This part backs the heating ribbon in the lower jaw of a bag sealer and keeps its heat from the plastic body. Datum: centre of its top face; x along the jaw, z up.

- Top: flat and straight, for an insulating tape 212 mm long and 8 mm wide with a 2 mm ribbon on it.
- Body: two 45° seats through y ±18, z −17.5 mm; a ridge 13 mm wide between them, 6 mm below the datum. The ABS softens near 90 °C.
- Clamp plates, 200 mm long, lie over the part on both slopes, from 6 mm below to 10 mm above their screws. The 2.9 mm screws stand at x ±60, y ±18 and pass through it.
- Live terminals start at x ±107.7 mm.
- Load: 92 N, spread over 204 mm.
- Heat: up to 290 J a pulse; five shorter pulses a minute.
- 60,000 a year.

Heat has to spread fast and leave by the clamp plates, so the part is aluminium 6063-T6. A constant section lets it be extruded.

The section is a saddle: a crown 8 mm wide and 2 mm thick with a wing down each slope. The crown's underside stays 4 mm above the plastic ridge, so the hottest place touches no ABS. The wings are 1.5 mm thick under the clamp plates and thicken toward the crown. They reach 5 mm below the screws, which gives the plates a broad face to take heat from.

The part weighs about 57 g, so a 290 J pulse warms it by at most 290/(57 × 0.9) = 6 K. It is 211 mm long on top, which leaves 2.2 mm to the live terminals at each end. The ends are sawn at 30°, so that the wings finish under the shorter clamp plates. Four 3.4 mm holes, drilled square to the wings, clear the screws.

The model, in OpenSCAD:

```openscad
// Anvil. Here z counts from the bench that the sealer stands on, so the brief's datum, the top face, is at z = 96.

$fn = 96;

BODY_W = 80;
LIP_Z = 14;
SHOULDER_Z = 61;
LIP = 2;
DRAFT = 3;
SLOPE = 45;
SCREW_HOLE = 3.4;
ANVIL_Z = 96;
// saddle over the gable
ANVIL_L = 211;
ANVIL_W = 8;
ANVIL_T = 1.5;
ANVIL_CROWN = 2;
ANVIL_WING = 5;
ANVIL_BEVEL = 30;
UNDER_FILLET = 1;
EDGE_FILLET = 0.5;
TAPE_T = 0.3;
CLOTH_T = 0.13;
RIBBON_T = 0.15;
CLAMP_PITCH = 120;
CLAMP_Z = 78.5;
CLAMP_ABOVE = 10;
eps = 0.1;

// How far the body's walls have leaned in at this height.
function lean(z, draft = DRAFT) = (z - LIP_Z) * tan(draft);

function shoulder_y(z) = BODY_W / 2 - LIP - lean(SHOULDER_Z) - (z - SHOULDER_Z) / tan(SLOPE);

RIBBON_Z = ANVIL_Z + TAPE_T;
SEAL_Z = RIBBON_Z + RIBBON_T + CLOTH_T;

function symmetric(half) =
    concat(half, [for (i = [len(half) - 1 : -1 : 0]) [-half[i][0], half[i][1]]]);

// [y, z] of a point v up the far shoulder from its screws, and lift above it.
function on_shoulder(v, lift) = [
    shoulder_y(CLAMP_Z) - v * cos(SLOPE) + lift * sin(SLOPE),
    CLAMP_Z + v * sin(SLOPE) + lift * cos(SLOPE)
];

// The rounded inner corner where the shoulder meets the underside of the crown.
function under_arc(r) =
    let (under = ANVIL_Z - ANVIL_CROWN,
         y = shoulder_y(under) - r * tan(SLOPE / 2))
    [for (a = [SLOPE : -360 / $fn : 0]) [y + r * sin(a), under - r + r * cos(a)]];

// A flat crown under the ribbon, and two wings that pass its heat to the clamp plates.
module anvil_section() {
    offset(r = EDGE_FILLET)
        offset(delta = -EDGE_FILLET)
            polygon(symmetric(concat(
                [
                    [ANVIL_W / 2, ANVIL_Z],
                    on_shoulder(CLAMP_ABOVE + 0.3, ANVIL_T),
                    on_shoulder(-ANVIL_WING, ANVIL_T),
                    on_shoulder(-ANVIL_WING, 0)
                ],
                under_arc(UNDER_FILLET)
            )));
}

// sawn on a slant, so that the wings end under the clamp plates
module saw() {
    rotate([90, 0, 0])
        linear_extrude(height = 2 * BODY_W, center = true)
            polygon(symmetric([
                for (z = [SHOULDER_Z, SEAL_Z])
                    [ANVIL_L / 2 + (z - ANVIL_Z) * tan(ANVIL_BEVEL), z]
            ]));
}

module screws(side) {
    translate([0, side * shoulder_y(CLAMP_Z), CLAMP_Z])
        rotate([-side * SLOPE, 0, 0])
            for (x = [-CLAMP_PITCH / 2, CLAMP_PITCH / 2])
                translate([x, 0, 0])
                    cylinder(d = SCREW_HOLE, h = 3 * ANVIL_T, center = true);
}

module anvil() {
    difference() {
        intersection() {
            rotate([90, 0, 90])
                linear_extrude(height = ANVIL_L + 2 * eps, center = true)
                    anvil_section();
            saw();
        }
        for (side = [-1, 1])
            screws(side);
    }
}

anvil();
```
